When a two-wheeled pressure washer is parked, its rear end rests on two of these, so 6,000 are needed a year. Each fits under a 35 mm steel tube with a 2 mm wall, which may be drilled. The tube slopes 11° down towards the rear, and its underside is 20 mm above the floor at this point.

Each carries about 80 N at rest, or up to 150 N with hose and cord on board, plus motor vibration and knocks when the machine is set down. It must grip wet concrete, leave nothing metallic touching the floor, and stand water, detergent and sun.

Rubber gives the grip and damps the vibration; EPDM stands water and weather. The foot is compression-moulded, 40 mm across at the tube, 38 mm at the floor and 16 mm high, so it draws from the mould.

One 6.3 mm tapping screw holds it, through a 6.4 mm hole in a 7 mm floor of rubber. The hollow below is 9 mm deep and 14 to 15 mm wide. A 12 mm screw head 5.2 mm high therefore stays 3.8 mm above the foot's end face.

The top is flat, so the rubber beds onto the round tube as the screw is tightened. Because the tube slopes, the foot meets the floor on its rear edge first. That edge has a 3 mm radius, so the load doesn't start on a sharp corner. A wedge-shaped foot would stand flat, but it would have to be turned the right way at assembly.

CAD program (CadQuery, mm):

```python
"""Foot, drawn upside down: the face against the tube is at z = 0, and z runs towards the floor."""

import cadquery as cq

FOOT_H = 16

# closed outline of (diameter, z)
points = [(6.4, 0), (40, 0), (38, FOOT_H), (15, FOOT_H), (14, 7), (6.4, 7)]

foot = (
    cq.Workplane("XZ")
    .polyline([(d / 2, z) for d, z in points])
    .close()
    .revolve(360, (0, 0), (0, 1))
    .faces(">Z")
    .edges(cq.selectors.RadiusNthSelector(-1))
    .fillet(3)
)

result = foot
```
